- Job: guides and stops the slider that ends a robot's swivel just past half a turn either way.
- Slider: a foot 50 long, 25 wide and 14 mm high runs on the base; on it stands a post 30 x 16 mm with round ends, 66 mm high overall. It must travel 43 mm each way from the middle and must not lift out.
- Base: a flat iron pad, 38 x 194 mm. The middle of the travel lies 95 mm from one end of it. Bosses under it, 80 mm either side of that middle, can be tapped up to M12.
- The turret's dog passes 40 mm above the pad and pushes the post above that height.
- Load: 4,900 N m at 200 mm radius, so 24.5 kN along the travel at either end.
- Dust and some grease; visible from outside.
- 800 a year.

The post should hit solid metal, and the foot has to stay captive. One block of C45, milled from flat bar, does both: 186 x 34 x 36 mm, which leaves 4 mm under the dog.

A slot 116 mm long lets the 30 mm post move 43 mm each way. Its ends are rounded to 8.2 mm to match the post. Above the foot, 21.8 mm of height bears on it, so the mean pressure is 24,500/(21.8 x 16) = 70 MPa. It is higher at the upper edge, as the dog pushes above the guide and tilts the post.

From below, a tunnel 14.2 mm high and 25.4 mm wide takes the foot with 0.2 mm of play. It is 137 mm long, 0.5 mm more at each end than the foot needs, so the post stops first. The lips over the foot hold it down.

Two M12 screws sit 80 mm from the middle, with their heads sunk 12 mm. That leaves 12 mm of steel between the slot's end and the counterbore. Even at 70 kN each, their friction holds only 2 x 70 x 0.15 = 21 kN of the 24.5 kN, so in a hard stop the guide may slip until its holes bear on the screws. The block is tumbled and painted.

The part in CadQuery (millimetres):

```python
"""Stop guide."""

import cadquery as cq

CLEARANCE = 13.5  # M12
COUNTERBORE = 20

SLIDER_POST, SLIDER_FOOT, SLIDER_TRAVEL, SLIDER_PLAY = (30, 16, 66), (50, 25, 14), 43, 0.2  # long, wide, high; each way; a side
GUIDE_SIZE = (186, 34, 36)
GUIDE_SCREWS = [(-80, 0), (80, 0)]
GUIDE_SLOT = (SLIDER_POST[0] + 2 * SLIDER_TRAVEL, SLIDER_POST[1] + 2 * SLIDER_PLAY)
GUIDE_TUNNEL = (
    SLIDER_FOOT[0] + 2 * SLIDER_TRAVEL + 1,
    SLIDER_FOOT[1] + 2 * SLIDER_PLAY,
    SLIDER_FOOT[2] + SLIDER_PLAY,
)

tunnel = (
    cq.Workplane("XY")
    .box(*GUIDE_TUNNEL, centered=(True, True, False))
    .edges("|Z")
    .fillet(8)
)

guide = (
    cq.Workplane("XY")
    .box(*GUIDE_SIZE, centered=(True, True, False))
    .edges("|Z")
    .fillet(6)
    .faces(">Z")
    .workplane()
    .slot2D(*GUIDE_SLOT)
    .cutThruAll()
    .cut(tunnel)
    .faces(">Z")
    .workplane(origin=(0, 0, GUIDE_SIZE[2]))
    .pushPoints(GUIDE_SCREWS)
    .cboreHole(CLEARANCE, COUNTERBORE, 12)
)

result = guide
```
